A foam wing plugs onto an aeroplane's pod and must lock by itself as it goes home. This part ends the left wing and holds it on.

Datum: the seam plane, x aft from the leading edge, z up from the flat underside, in mm.

- Root section: chord 268, about 12 percent thick.
- A 6 thick wooden rib lies behind the seam, inside the wing's outline.
- Through the seam at z = 15: joiner tube 11.9 (x = 76), pin 5 (x = 150), plugs 20 × 9 (x = 51) and 10 × 5 (x = 95).
- The pod's face has two openings, x 23.7 to 30.5 and 175.7 to 182.5, both z 8.7 to 17.3, and 14 of depth.
- Behind each opening a sprung catch, 1.8 to 7.8 from the seam, has its front edge at x = 28.2 and 180.2. It yields 3 aft.
- Sideways landing shock on the 0.49 kg wing: 24 N.
- 2,000 a year.

The wing has to snap on, so the part needs hooks that are one with it, tough and slippery enough to push the catch aside. Injection-moulded nylon does that.

The body is a shallow tray: a 1.6 mm web on the seam and a 1.6 mm skirt that follows the wing section, 7.6 mm deep, so that the rib fills it. The web has holes for tube, pin and plugs.

Two hooks, 8 mm wide and 13.8 mm long, stand on the web. Their 25 degree ramps move the catch, and barbs of 2.2 mm then overlap it by 2.0 mm. With 12 N on each, a 4 mm shank is chosen for stiffness and moulding rather than strength. The back of each barb would be an undercut; a window in the web beside the shank lets the mould form it without a slide.

The model, in CadQuery:

```python
"""Left wing root frame."""

import math
import cadquery as cq

WALL = 1.6
GLUE = 0.1  # bond line
ROOT_CHORD = 268
EDGE = 3  # thickness of all trailing edges
AFT_SLOPE = 0.25
WING_TOP = [(0, 0.034), (0, 0.056), (0.06, 0.091), (0.22, 0.118), (0.42, 0.117), (0.57, 0.43 * AFT_SLOPE), (0.66, 0.34 * AFT_SLOPE)]  # Clark Y kind, in chords
WING_CHIN = [(0, 1), (0, 0.55), (0.015, 0.2), (0.045, 0), (0.08, 0)]
RIB = 6
LATCH_DEPTH = 6
PLUG_DEPTH = WALL + RIB
SHANK, BARB, BARB_PLAY, HOOK_LENGTH, HOOK_RAMP = 4, 2.2, 0.45, 13.8, 25  # the ramp in degrees
PIN_D = 5
SMALL_PORT = (10, 5)
POWER_PORT = (20, 9)
WING_ROOT = {
    "hooks": (24, 176),
    "hook_z": (9, 17),
    "tube": (76, 15, 14),
    "pin": (150, 15),
    "ports": [(51, 15, *POWER_PORT), (95, 15, *SMALL_PORT)],
}


def tan(degrees):
    return math.tan(math.radians(degrees))


def inset(corners, by):
    """An anticlockwise polygon with each side moved inward."""
    moved = []
    for before, corner, after in zip(corners[-1:] + corners, corners, corners[1:] + corners[:1]):
        a = (cq.Vector(*corner) - cq.Vector(*before)).normalized()
        b = (cq.Vector(*after) - cq.Vector(*corner)).normalized()
        shift = cq.Vector(-a.y - b.y, a.x + b.x) * (by / (1 + a.dot(b)))
        moved.append((corner[0] + shift.x, corner[1] + shift.y))
    return moved


def curve(poles):
    """The uniform cubic B-spline of a control polygon, drawn through its points at the knots."""
    spans = len(poles) - 3
    knots = [0] * 3 + [k / spans for k in range(spans + 1)] + [1] * 3

    def between(a, b, start, end, u):
        return a + (b - a) * ((u - start) / (end - start))

    points = [poles[0]]
    for k in range(1, spans):
        t0, t1, u, t3, t4 = knots[k + 1:k + 6]
        a = between(poles[k], poles[k + 1], t0, t3, u)
        b = between(poles[k + 1], poles[k + 2], t1, t4, u)
        points.append(between(a, b, t1, t3, u))
    points.append(poles[-1])
    tangents = [(poles[1] - poles[0]) * (3 * spans), (poles[-1] - poles[-2]) * (3 * spans)]
    return cq.Edge.makeSpline(points, tangents=tangents, parameters=knots[3:-3], scale=False)


def wing_foil():
    """The control polygon (x, z) of a wing section, anticlockwise from the top of the trailing edge, and the index of its nose."""
    top = [(f * ROOT_CHORD, EDGE + h * ROOT_CHORD) for f, h in WING_TOP]
    chin = [(f * ROOT_CHORD, h * top[0][1]) for f, h in WING_CHIN]
    return [(ROOT_CHORD, EDGE), *top[::-1], *chin[1:], (ROOT_CHORD, 0)], len(top)


def foil_section(foil, y, by=0, end=0):
    """An aerofoil's outline at y, moved inward by "by"; with "end" it stops where it has become that thin."""
    poles, nose = foil
    poles = [cq.Vector(x, y, z) for x, z in (inset(poles, by) if by else poles)]
    if end:
        ways = [(poles[k + step] - poles[k]) * (1 / (poles[k].x - poles[k + step].x)) for k, step in ((0, 1), (-1, -1))]
        forward = (end - poles[0].z + poles[-1].z) / (ways[0].z - ways[1].z)
        poles[0], poles[-1] = poles[0] + ways[0] * forward, poles[-1] + ways[1] * forward
    return cq.Wire.assembleEdges([
        cq.Edge.makeLine(poles[0], poles[1]),
        curve(poles[1:nose + 1]),
        curve(poles[nose:-1]),
        cq.Edge.makeLine(poles[-2], poles[-1]),
        cq.Edge.makeLine(poles[-1], poles[0]),
    ])


def root_tray(foil, depth):
    """A web at y = 0 with a skirt that follows the aerofoil."""
    lean = depth * tan(0.7)
    outside = cq.Solid.makeLoft([foil_section(foil, 0), foil_section(foil, depth, lean)], True)
    inside = cq.Solid.makeLoft([foil_section(foil, WALL, WALL, 1.2), foil_section(foil, depth, WALL - lean, 1.2 + 2 * lean)], True)
    return cq.Workplane(obj=outside).cut(cq.Workplane(obj=inside))


def web_holes(root, play):
    """Holes for the joiner, the incidence pin and the connectors."""
    tube_x, tube_z, tube_d = root["tube"]
    holes = (
        cq.Workplane("XZ")
        .pushPoints([(tube_x, tube_z)]).circle((tube_d - 2 + 0.2) / 2)
        .pushPoints([root["pin"]]).circle((PIN_D + play) / 2)
    )
    for x, z, wide, high in root["ports"]:
        holes = holes.pushPoints([(x, z)]).rect(wide + 2 * GLUE, high + 2 * GLUE)
    return holes.extrude(-WALL)


def barb_window(root, x):
    """The window in the web through which the mould forms the back of a barb."""
    (z0, z1), reach = root["hook_z"], WALL + LATCH_DEPTH + BARB_PLAY
    length = reach + WALL + GLUE
    spread = 2 * length * tan(0.6)
    return (
        cq.Workplane("XZ", origin=(x + SHANK + (BARB + 0.2) / 2, WALL + GLUE, (z0 + z1) / 2))
        .rect(BARB + 0.2 + spread, z1 - z0 + 0.4 + spread)
        .extrude(length, taper=0.6)
    )


def plug_frame(foil, root):
    z0, z1 = root["hook_z"]
    frame = root_tray(foil, PLUG_DEPTH)
    for x in root["hooks"]:
        hook = (
            cq.Workplane("XZ", origin=(x + (SHANK + BARB) / 2, 0, (z0 + z1) / 2))
            .rect(SHANK + BARB, z1 - z0)
            .extrude(HOOK_LENGTH, taper=0.6)
        )
        edge, long = x + SHANK + BARB, HOOK_LENGTH - WALL - LATCH_DEPTH - BARB_PLAY - 0.5
        ramp = [(edge - long * tan(HOOK_RAMP), -HOOK_LENGTH), (edge, -HOOK_LENGTH), (edge, long - HOOK_LENGTH)]
        hook = hook.cut(cq.Workplane("XY", origin=(0, 0, z0)).polyline(ramp).close().extrude(z1 - z0))
        frame = frame.union(hook).cut(barb_window(root, x))
    return frame.cut(web_holes(root, GLUE))


part = plug_frame(wing_foil(), WING_ROOT)

result = part.mirror("XZ")
```
